This part takes a servo motor's torque to the first gear of a robot's base joint.

- Datum: the motor's mounting face; distances run along the shaft away from it.
- Motor shaft: 28 mm diameter, 62 mm long, with a parallel key 8 × 7 × 40 mm lying from 19 to 59 mm.
- Mating gear: 100 teeth, module 2, 20° pressure angle, from 37 to 62 mm, its axis 128 mm from the shaft's.
- Room: a 100 mm bore round the shaft, from 4 to 65 mm.
- Peak torque 36 N m, both ways; up to 3,400 rpm.
- It runs in grease. It must not creep along the shaft, and must come off for a motor change.
- 400 a year.

The centre distance settles the teeth: 2 × 128 / 2 − 100 = 28. They are 27 mm wide, 1 mm more than the gear at each end, so a small error along the shaft costs no contact.

Peak force is 36 / 0.028 = 1,290 N, about 73 MPa at the root. Bending is easy; wear at 3,400 rpm isn't. The blank is turned from 42CrMo4, hobbed, and its teeth are induction hardened. The bore is ground afterwards, so that it runs true on the shaft.

A hub 50 mm in diameter and 20 mm long extends toward the motor. It lies below the 51 mm root circle, so the hob runs out freely over it. The broached keyway leaves 8.2 mm of steel under the teeth, and the key bears about 27 MPa. An M5 set screw through the hub, a quarter turn from the key, stops the pinion from creeping and is all that holds it on.

The part in FreeCAD (millimetres):

```python
"""Waist pinion. z runs toward the motor, whose mounting face lies at z = 167."""

import math
import FreeCAD as App
import Part
from FreeCAD import Vector

LEAD_IN = 0.5
AXIS = Vector(0, 0, 1)

module, teeth, start, end = 2, 28, 104, 131
backlash = 0.06  # the backlash comes off each tooth
hub, hub_end = 50, 151
shaft, key = 28, 8
keyway_top = shaft / 2 + 3.3  # DIN 6885
screw = 5


def polar(radius, angle):
    return Vector(radius * math.cos(math.radians(angle)), radius * math.sin(math.radians(angle)), start)


def turn():
    """The blank with its bore, and a chamfer on each square outside edge."""
    tip, neck, bore = module * (teeth + 2) / 2, hub / 2, shaft / 2
    corners = [
        (tip - LEAD_IN, start), (tip, start + LEAD_IN),
        (tip, end - LEAD_IN), (tip - LEAD_IN, end),
        (neck, end),
        (neck, hub_end - LEAD_IN), (neck - LEAD_IN, hub_end),
        (bore + LEAD_IN, hub_end), (bore, hub_end - LEAD_IN),
        (bore, start + LEAD_IN), (bore + LEAD_IN, start),
    ]
    points = [Vector(radius, 0, z) for radius, z in corners]
    blank = Part.Face(Part.makePolygon(points + points[:1])).revolve(Vector(), AXIS, 360)
    # The seam lies in a tooth gap and in the keyway
    return blank.rotated(Vector(), AXIS, 180 / teeth)


def half_tooth(radius):
    """Half the angle of a 20 degree involute tooth at that radius, in degrees."""
    pitch, pressure = module * teeth / 2, math.radians(20)
    here = math.acos(min(1, pitch * math.cos(pressure) / radius))
    return math.degrees((math.pi * module / 2 - backlash) / (2 * pitch) + math.tan(pressure) - pressure - math.tan(here) + here)


def spline(points):
    curve = Part.BSplineCurve()
    curve.interpolate(points)
    return curve.toShape()


def tooth_gaps():
    """The gaps between spur teeth, one of the teeth centred on +x."""
    pitch = module * teeth / 2
    root, top = pitch - 1.25 * module, pitch + 1.25 * module
    foot = max(root + 0.1, pitch * math.cos(math.radians(20)))
    radii = [root, *[foot + (top - foot) * (k / 4) ** 1.5 for k in range(5)]]
    left = [polar(radius, 180 / teeth - half_tooth(radius)) for radius in radii]
    right = [Vector(p.x, -p.y, p.z) for p in left]
    gap = Part.Face(Part.Wire([
        Part.makeLine(right[0], right[1]),
        spline(right[1:]),
        Part.makeLine(right[-1], left[-1]),
        spline(left[1:]),
        Part.makeLine(left[1], left[0]),
        Part.makeLine(left[0], right[0]),
    ]))
    cutter = gap.extrude(Vector(0, 0, end - start))
    return [cutter.rotated(Vector(), AXIS, 360 * (k + 0.5) / teeth) for k in range(teeth)]


keyway = Part.makeBox(keyway_top, key, hub_end - start, Vector(0, -key / 2, start))
pinion_screw = Part.makeCylinder(screw / 2, (hub - shaft) / 2 + 2, Vector(0, shaft / 2 - 1, (end + hub_end) / 2), Vector(0, 1, 0))

part = turn().cut(tooth_gaps())
part = part.cut(keyway)
part = part.cut(pinion_screw)

result = part
Part.show(result)
```
